A laser scanner and its hood stand on a robot's metal deck, but a soft plastic shell lies between. This part carries the hood's foot on the deck through an opening in the shell.

- The foot's underside must lie 8 mm above the deck. The shell is 4 mm thick, over a 4 mm gap filled with sponge that fits closely round this part.
- Three M6 screws pass down from the foot into threads in the deck, in a row at x −45, 0 and 45 mm.
- The foot is 137 mm wide and reaches 22 mm ahead of the row and 20 mm behind it; stay under it. Its front end curves up into the hood, so its underside is flat only from 9.5 mm ahead of the row.
- Scanner and hood weigh up to 6 kg, with their centre of mass 80 mm ahead of the row and about 120 mm above the foot's underside. Allow for knocks of 3 g.
- The shell grows and shrinks in the sun and may not carry load.
- Yearly need: 300.

It is a spacer that has to be exact in height and stiff in compression, so it is cut by laser from 8 mm 6061 plate. The plate's own thickness sets the foot level with the shell and the sponge at 4 mm; no face is machined.

The outline is 120 × 22 mm. That leaves 11.7 mm of metal beyond the outer screws' holes and keeps the opening in the shell small. The 5 mm corners let the sponge follow the edge without a gap.

The narrow width is the thing to check. The foot tips about the front end of its flat, 9.5 mm from the screws, and the weight hangs 70.5 mm ahead of that edge. A downward knock of 3 g gives 6 × 9.81 × 3 × 0.0705 = 12 N m and pulls the screws with 1.3 kN in all. Running into something is worse: 3 g forward, together with the weight, gives 6 × 9.81 × (3 × 0.12 + 0.0705) = 25 N m. That pulls them with 2.7 kN in all, or 0.9 kN each. A stainless M6 screw's preload is some 6 kN, so the joint stays shut. The holes are 6.6 mm; the threads are in the deck.

CAD program (build123d, mm):

```python
"""Scanner shoe. Carries the hood on the deck, clear of the plastic shell."""

from build123d import *

CLEAR = {2: 2.4, 3: 3.4, 4: 4.5, 5: 5.5, 6: 6.6, 8: 9}
DECK_GAP = 4
TOP_Z = 522
SHELL_T = 4
SHOE = (120, 22)
SHOE_SCREW_XS = (-45, 0, 45)
DECK_Z = TOP_Z - SHELL_T - DECK_GAP
DOWN = (Align.CENTER, Align.CENTER, Align.MAX)


def spots(points, z=0, face=Location()):
    """A place at each point, at height z over a face."""
    return [face * Pos(x, y, z) for x, y in points]


def drill(places, diameter, depth):
    with Locations(*places):
        Cylinder(diameter / 2, depth, align=DOWN, mode=Mode.SUBTRACT)


with BuildPart() as shoe:
    with BuildSketch():
        RectangleRounded(*SHOE, 5)
    extrude(amount=TOP_Z - DECK_Z)
    drill(spots([(x, 0) for x in SHOE_SCREW_XS], TOP_Z - DECK_Z), CLEAR[6], TOP_Z - DECK_Z)

result = shoe.part
```
